Clear 3 mm acrylic panes close the ends of a robot's electronics bay, and each is held at its upper outer corner against a rail of slotted profile. This part lies on the pane's outside, under the heads of two M4 button screws, and keeps them from cracking the acrylic. The screws are 12 mm apart on the rail's centreline and go through the pane into slot nuts. Taking the outer screw as datum, the pane ends 15 mm outboard and 10 mm above. The bay shakes on rough ground and gets wet. With four panes on the one robot built, four are needed a year.

A bare M4 button head, 7.6 mm across, presses on only about 30 mm² of acrylic round its 4.5 mm hole. A common plate under both heads spreads that over 22 x 16 mm less two holes, about 320 mm², so the pressure falls to roughly a fifth.

I cut it from 2 mm 5052-H32 sheet, which doesn't rust and is stiff enough over this short span. Laser cutting suits so small a flat piece, and the clamps can be cut from the edge of a larger sheet.

- The plate reaches 5 mm past each screw and 8 mm above and below the line, so it stays 10 mm inside the pane's outer edge and 2 mm below its top.
- The holes are 4.5 mm, so that the slot nuts may sit a little off their places.
- Corners are rounded to 2 mm for the hands that clean the panes.

The model, in build123d:

```python
"""Pane clamp, drawn flat: x counts from the robot's middle, y from the ground. The outer screw is at (177, 372)."""

from functools import cache
from build123d import *

CLEAR = {3: 3.4, 4: 4.5, 5: 5.5, 6: 6.6, 8: 9.0}
X, Y, Z = Vector(1, 0, 0), Vector(0, 1, 0), Vector(0, 0, 1)
PROFILE = 20
DECK_Z = 385
WALL_T = 2
SHEET_T = 3
RAIL_TOP = DECK_Z - SHEET_T
RAIL_Z = RAIL_TOP - PROFILE / 2
PANE_SCREWS = (165, 177)
CLAMP_EDGE, CLAMP_H = 5, 16


def frame(at, z_dir=Z, x_dir=None):
    """A place whose z axis points along z_dir."""
    z_dir = Vector(z_dir)
    return Plane(origin=Vector(at), x_dir=x_dir or (Y if abs(z_dir.X) > 0.5 else X), z_dir=z_dir).location


def boss(d, length, points=((0, 0, 0),), way=Z, mode=Mode.ADD):
    """A cylinder from each point along way."""
    with Locations(*[frame(p, way) for p in points]):
        Cylinder(d / 2, length, align=(Align.CENTER, Align.CENTER, Align.MIN), mode=mode)


def drilled(d, depth, points=((0, 0, 0),), way=Z):
    boss(d, depth, points, way, Mode.SUBTRACT)


def outline(points):
    """A face through (x, y) or (x, y, corner radius)."""
    corners = [p[:2] for p in points]
    if sum(a[0] * b[1] - b[0] * a[1] for a, b in zip(corners, corners[1:] + corners[:1])) < 0:
        corners.reverse()
    with BuildSketch() as sketch:
        Polygon(*corners, align=None)
        for x, y, radius in (p for p in points if len(p) == 3):
            fillet(sketch.vertices().sort_by_distance((x, y, 0))[0], radius)
    return sketch.sketch


def prism(points, start, end, along="z", mode=Mode.ADD):
    """An outline in (x, y), (y, z) or (x, z), extruded along the third axis."""
    plane, way = {"z": (Plane.XY.offset(start), Z), "x": (Plane.YZ.offset(start), X), "y": (Plane.XZ.offset(-start), Y)}[along]
    extrude(plane * outline(points), amount=end - start, dir=way, mode=mode)


def oblong(xs, ys, radius=0):
    return [(x, y, radius) if radius else (x, y) for x, y in ((xs[0], ys[0]), (xs[1], ys[0]), (xs[1], ys[1]), (xs[0], ys[1]))]


@cache
def make_pane_clamp():
    with BuildPart() as clamp:
        prism(oblong((PANE_SCREWS[0] - CLAMP_EDGE, PANE_SCREWS[1] + CLAMP_EDGE), (RAIL_Z - CLAMP_H / 2, RAIL_Z + CLAMP_H / 2), 2), 0, WALL_T)
        drilled(CLEAR[4], WALL_T, [(x, RAIL_Z) for x in PANE_SCREWS])
    return clamp.part


result = make_pane_clamp()
```
